- Sets how deeply a small bevel gear meshes with its mate in a robot's wrist. The gear runs in a bearing cartridge, and this part goes under the cartridge's flange.
- Datum: the gear's axis and the casting's seat face.
- Casting: a 55 mm bore, with four M4 threads on a 68 mm circle at 45°.
- Cartridge: body 55 mm, flange 80 mm across, with countersunk M4 screws.
- The gap to fill is measured at assembly and lies between 0.3 and 0.8 mm, nominally 0.5.
- The gears have 20° teeth and 45° cones. Thrust stays below 200 N; the screws clamp the joint.
- Gear oil, 5 to 40 °C.
- Four in each robot, so 4,000 a year, spread over the thicknesses.

Thickness is the working size here. Moving the gear by 0.1 mm along its axis changes the tooth play by 2 × 0.1 × tan 20° × sin 45° = 0.05 mm. The part is therefore cut from rolled sheet, whose thickness is already even, and no face is machined.

Stainless steel 304 needs no coating, which would add to the thickness. A laser cuts every thickness from the same program.

The ring is 80 mm across and supports the whole flange, so the screws cannot bend it over an edge. Its 55.5 mm bore slips over the cartridge. Four 4.5 mm holes on the 68 mm circle clear the screws and leave about 4 mm of metal on either side. The nominal thickness is 0.5 mm.

CAD program (build123d, mm):

```python
"""Cartridge shim."""

import math
from build123d import *

def polar(radius, angle, centre=(0, 0)):
    return centre[0] + radius * math.cos(math.radians(angle)), centre[1] + radius * math.sin(math.radians(angle))


def ring(diameter, count, start=0, centre=(0, 0)):
    return [polar(diameter / 2, start + 360 * k / count, centre) for k in range(count)]


SHIM_T = 0.5
CARTRIDGE_D = 55
CARTRIDGE_FLANGE = 80
CARTRIDGE_CIRCLE = 68
CARTRIDGE_BOLTS = ring(CARTRIDGE_CIRCLE, 4, 45)


def tangents(rim, grow=0):
    """The straight stretches of a rim, each from one circle to the next."""
    lines = []
    for (u0, v0, r0), (u1, v1, r1) in zip(rim, rim[1:] + rim[:1]):
        out = math.degrees(math.atan2(v1 - v0, u1 - u0) - math.acos((r0 - r1) / math.hypot(u1 - u0, v1 - v0)))
        lines.append((polar(r0 + grow, out, (u0, v0)), polar(r1 + grow, out, (u1, v1))))
    return lines


def outline(rim, grow=0):
    if len(rim) == 1:
        return Face(Wire.make_circle(rim[0][2] + grow, Plane((*rim[0][:2], 0))))
    lines, edges = tangents(rim, grow), []
    for (start, end), (following, _) in zip(lines, lines[1:] + lines[:1]):
        edges += [Edge.make_line(start, end), Edge.make_tangent_arc(end, Vector(end) - Vector(start), following)]
    return Face(Wire(edges))


rim = [(0, 0, CARTRIDGE_FLANGE / 2)]
screws = CARTRIDGE_BOLTS
hole = 4.5
thickness = SHIM_T
grow = 0
opening = outline([(0, 0, CARTRIDGE_D / 2 + 0.25)])

with BuildPart() as sheet:
    with BuildSketch():
        add(outline(rim, grow))
        with Locations(screws):
            Circle(hole / 2, mode=Mode.SUBTRACT)
        if opening:
            add(opening, mode=Mode.SUBTRACT)
    extrude(amount=thickness)

result = sheet.part
```
